The brand's name goes on both long sides of a micro servo, so we need four million of these a year for two million servos. Each side is a nearly flat wall 22.7 mm long and 22.7 mm high, with rounded corners. It is made up of three case pieces whose seams run along it 5.5 and 16 mm above the base. The label should bridge both seams and leave the gears above 18 mm in view.

The servo slips into a panel opening 12.7 mm wide and its body is 12.2 mm, so there is 0.25 mm a side for everything. Fingers, grease and 55 °C must not lift it. It is put on by hand at the end of the line.

With 0.25 mm a side there is room for a film and nothing more. I take self-adhesive PET, 0.1 mm thick, which brings the body to about 12.4 mm in the 12.7 mm opening. PET stands the grease and the heat, and it is die cut from the roll at this volume. What keeps it from lifting is the adhesive, which is counted in the 0.1 mm: a permanent acrylic, because a rubber one softens in heat and grease. The wall must be wiped free of grease before the label goes on.

The size is 17.6 × 14.6 mm. Centred 10.3 mm above the base, it runs from 3.0 to 17.6 mm. That puts 2.5 mm of film below the lower seam and 1.6 mm above the upper one, and the gears above stay visible. At each end about 2.5 mm of wall is left free, so the film stays off the case's rounded corners and hand placing has some room. The label's own corners have a 0.5 mm radius, because a sharp corner is the first to lift.

CAD program (build123d, mm):

```python
"""Label, drawn flat. Origin: the middle of its adhesive side, 10.3 mm above the case's base once it is on; +Y then points up and +Z out from the wall."""

from build123d import *

LABEL_LENGTH = 17.6
LABEL_HEIGHT = 14.6
LABEL_THICK = 0.1
LABEL_R = 0.5

with BuildPart() as label:
    with BuildSketch():
        RectangleRounded(LABEL_LENGTH, LABEL_HEIGHT, LABEL_R)
    extrude(amount=LABEL_THICK)

result = label.part
```
